This is the outer rotor of a small brushless motor: it carries the magnets round a wound core and closes their magnetic circuit. Positions in mm rearward from the mounting face.

- Magnets: fourteen arcs, 1.2 thick, 6.7 wide, from 7.7 to 16.7, backs at radius 18.43. Air gap 0.28.
- Shaft: 4.025 seat, ending at 21. The rear bearing's inner ring, 7 across, ends at 17 and must be clamped.
- Fixed tube round that bearing: 14.95 across, to 18.9; the snap ring inside it leaves 10.8 free.
- Coils: to about 18.2, within radius 16.
- Fixed plastic ring in front, to 5.8; Hall sensors at radius 17.3, on a board whose top is at 5, face the magnets' ends.
- Fixed lead cover beside it, from radius 20.7.

It gives 1.1 N m at peak and turns at 6,000 rpm. Cooling air should pass through the back. Total depth is limited to 24. Indoors, dry, and guarded by the machine. We build 3,000 a year.

The wall must carry flux, so the bell is steel. At 3,000 a year it is turned from free-cutting 11SMnPb30 bar as one cup. Magnet seat and hub bore come from one chucking, since run-out between them would eat into the 0.28 gap. Zinc plating stops rust.

The outside is 40.5 and the magnet seat 36.9, leaving 1.8 of steel behind the magnets, at about 1.6 T by estimate. A 0.2 step at 16.7 stops them endwise. The mouth starts at 6.5, 0.7 from the plastic ring, and a 0.8 inner chamfer clears the sensors.

The hub is 9.6 across, 0.6 inside the snap ring. Its 6.6 nose touches only the bearing's inner ring.

The back plate is 1.2 thick, 1.6 behind the coils. Five milled flats open slots under it, and five windows leave spokes 6 wide, so air passes. The five lugs that remain each carry 1,100 / 19.85 / 5 = 11 N at peak torque.

The part in CadQuery (millimetres):

```python
"""Rotor bell."""

import math
import cadquery as cq

EDGE = 0.2  # broken edge
LEAD_IN = 0.3  # chamfer at the mouth of a fit
BEARING_W = 4
REAR_BEARING_Z = 13  # it locates the rotor both ways
REAR_BEARING_END = REAR_BEARING_Z + BEARING_W
LAMINATIONS = 22
LAMINATION_T = 0.35
CORE_Z = 8.35  # front end of the wound core
CORE_H = LAMINATIONS * LAMINATION_T
CORE_END = CORE_Z + CORE_H
BELL_D = 40.5
BELL_MOUTH = 6.5  # 0.7 behind the fixed plastic ring
MOUTH_CHAMFER = 0.8  # inside the mouth; it clears the Hall latches
BELL_RIM = 17
BODY_L = 21
BACK_T = 1.2
BACK_Z = BODY_L - BACK_T
SPOKES = 5
FLAT_AT = 17.15
LUG_BORE = 38.9
MAGNET_SEAT_D = 36.9  # leaves 1.8 of back iron, at 1.6 T
BELL_BORE = 36.5  # the magnets' shoulder
HUB_D = 9.6  # turns inside the snap ring
ABUTMENT_D = 6.6  # the hub's nose bears on the bearing's inner ring alone
HUB_NOSE_H = 0.5
HUB_BORE = 4
FLOOR_R = 0.3
SPOKE_W = 6
WINDOW_TO = 15
WINDOW_R = 2.6
MAGNET_L = 9
MAGNET_END = CORE_END + (MAGNET_L - CORE_H) / 2  # the magnets are centred on the core, so that they don't pull the rotor endwise


def window_centres():
    """Centres of the three corners of a window, drawn on +x before it is turned to face a flat."""
    half = math.radians(180 / SPOKES)
    apex, base = (SPOKE_W / 2 + WINDOW_R) / math.sin(half), WINDOW_TO - WINDOW_R
    return [(apex, 0), (base, -(base - apex) * math.tan(half)), (base, (base - apex) * math.tan(half))]


outside, seat, hub, nose = BELL_D / 2, MAGNET_SEAT_D / 2, HUB_BORE / 2, REAR_BEARING_END
window = (
    cq.Workplane("XY", origin=(0, 0, BACK_Z))
    .polyline(window_centres()).close()
    .offset2D(WINDOW_R)
    .extrude(BACK_T)
)
bell = (
    cq.Workplane("XZ")
    .polyline([
        (seat + MOUTH_CHAMFER, BELL_MOUTH), (outside - EDGE, BELL_MOUTH), (outside, BELL_MOUTH + EDGE), (outside, BODY_L - EDGE), (outside - EDGE, BODY_L),
        (hub, BODY_L), (hub, nose + LEAD_IN), (hub + LEAD_IN, nose),
        (ABUTMENT_D / 2, nose), (ABUTMENT_D / 2, nose + HUB_NOSE_H), (HUB_D / 2, nose + HUB_NOSE_H), (HUB_D / 2, BACK_Z),
        (LUG_BORE / 2, BACK_Z), (LUG_BORE / 2, BELL_RIM), (BELL_BORE / 2, BELL_RIM),
        (BELL_BORE / 2, MAGNET_END), (seat, MAGNET_END), (seat, BELL_MOUTH + MOUTH_CHAMFER),
    ])
    .close()
    .revolve(360, (0, 0, 0), (0, 1, 0))
)
# the corner between the hub and the floor
bell = bell.edges(
    cq.selectors.BoxSelector(
        (-HUB_D / 2 - 0.1, -HUB_D / 2 - 0.1, BACK_Z - 0.1),
        (HUB_D / 2 + 0.1, HUB_D / 2 + 0.1, BACK_Z + 0.1),
        boundingbox=True,
    )
).fillet(FLOOR_R)

# five flats across the closed end open five slots and leave five lugs
flats = (
    cq.Workplane("XY", origin=(0, 0, BELL_RIM))
    .circle(outside + 1)
    .polygon(SPOKES, 2 * FLAT_AT / math.cos(math.pi / SPOKES))
    .extrude(BODY_L - BELL_RIM)
)
bell = bell.cut(flats)

for i in range(SPOKES):
    bell = bell.cut(window.rotate((0, 0, 0), (0, 0, 1), (i + 0.5) * 360 / SPOKES))

result = bell
```
